This is the middle housing of a 40 mm square servo motor, between a front flange and an end bell; each robot has two, so 600 are needed a year. It holds a bonded stator 34.96 mm across with a 10 mm core, whose coils, 30.8 mm across, stand out 3 mm at both ends and must keep 2 mm from the flange and the bell and 1.6 mm from this housing. The flange enters with a spigot of 33.98 mm, the bell with one of 34.98 mm, each 1.5 mm long. On a 46 mm circle, two M4 mounting screws with 7 mm heads sit behind the flange in opposite corners, and two M2.5 ties run the full length in the others. The stator's 7 mm wide key, on the last 1.7 mm of the core, and its three phase wires leave at the bell end, 5.5 mm off centre. The motor socket is bonded into the same opening with a neck 6.96 mm wide and 8.46 mm long. An M3x6 earth screw holds its tag, 15 mm to the side of the opening's middle and 4.25 mm from the bell end, with 1.2 mm of washer and tag under the head. Peak torque is 0.29 N m.

The outside is the same along the whole length, so an extrusion gives it for the price of a small die. I saw it, face it and bore it. 6063 extrudes cleanly and leads the stator's heat away.

The length follows from the inside: 10 mm of core, and at each end 3 mm of coil, 2 mm of air and a 1.5 mm spigot, 23 mm in all. The bore is 34 mm at the flange and 35 mm for the 16.5 mm behind it. The step between them stops the stator.

All four corners are grooved with a 4 mm radius about the screw centres. That passes the M4 heads with 0.5 mm to spare and leaves 1.5 mm of wall beside the stator; the flat sides keep 2.5 mm.

A notch 7 mm wide and 8.5 mm long, open at the bell end, clocks the stator's key and lets the wires out. The earth thread sits beside it, where the wall is about 5 mm thick. It goes right through into the bore, next to a coil: the M3x6 screw ends 2 mm from the coil, but an M3x8 would come within 0.5 mm, so no longer screw may go in.

CAD program (FreeCAD, mm):

```python
"""Short frame."""

import math
import FreeCAD as App
import Part
from FreeCAD import Vector


def polar(radius, *angles, x=0.0, y=0.0):
    return [(x + radius * math.cos(math.radians(a)), y + radius * math.sin(math.radians(a))) for a in angles]


LEAD_IN = 0.3
MOTOR_SQ = 40
MOTOR_CORNER_R = 6
GROOVE_R = 4
MOTOR_PCD = 46
MOTOR_MOUNTS, MOTOR_TIES = polar(MOTOR_PCD / 2, 45, 225), polar(MOTOR_PCD / 2, 135, 315)
SHORT_FRAME = 23
STATOR_D = 35
FRAME_NECK_D = 34
SPIGOT_H = 1.5
COIL_H = 3
COIL_GAP = 2
FRAME_NECK_L = SPIGOT_H + COIL_GAP + COIL_H
NOTCH_X = -5.5
NOTCH_W = 7
KEY_L = 2
EARTH_X = 9.5
NOTCH_L = FRAME_NECK_L + KEY_L
END_TAP = 7


def slab(x0, x1, y0, y1, z0, z1):
    return Part.makeBox(x1 - x0, y1 - y0, z1 - z0, Vector(x0, y0, z0))


def rounded_square(x, y, size, radius, z0, z1):
    """A square block centred on x, y, with its upright edges rounded."""
    block = slab(x - size / 2, x + size / 2, y - size / 2, y + size / 2, z0, z1)
    upright = [e for e in block.Edges if abs(e.CenterOfMass.z - (z0 + z1) / 2) < 0.01]
    return block.makeFillet(radius, upright)


def hole(position, into, d, depth, lead=0.0):
    """A hole that goes into the piece from a position, with a lead-in chamfer."""
    tool = Part.makeCylinder(d / 2, depth, position, into)
    if lead:
        tool = tool.fuse(Part.makeCone(d / 2 + lead, d / 2, lead, position, into))
    return tool


def motor_body(grooves, z0, z1):
    """The rounded square of the motor, with grooves at these corners."""
    body = rounded_square(0, 0, MOTOR_SQ, MOTOR_CORNER_R, z0, z1)
    shift = MOTOR_SQ / 2 - GROOVE_R
    for x, y in grooves:
        body = body.cut(rounded_square(x + math.copysign(shift, x), y + math.copysign(shift, y),
                                       MOTOR_SQ, GROOVE_R, z0, z1))
    return body


length = SHORT_FRAME
up, down = Vector(0, 0, 1), Vector(0, 0, -1)

frame = motor_body(MOTOR_MOUNTS + MOTOR_TIES, -length, 0)
frame = frame.cut(hole(Vector(0, 0, 0), down, FRAME_NECK_D, length, LEAD_IN))
frame = frame.cut(hole(Vector(0, 0, -length), up, STATOR_D, length - FRAME_NECK_L, LEAD_IN))
frame = frame.cut(slab(NOTCH_X - NOTCH_W / 2, NOTCH_X + NOTCH_W / 2, 0, MOTOR_SQ, -length, NOTCH_L - length))
frame = frame.cut(hole(Vector(EARTH_X, MOTOR_SQ / 2, NOTCH_L / 2 - length), Vector(0, -1, 0), 3, END_TAP))  # earth screw

result = frame.removeSplitter()
Part.show(result)
```
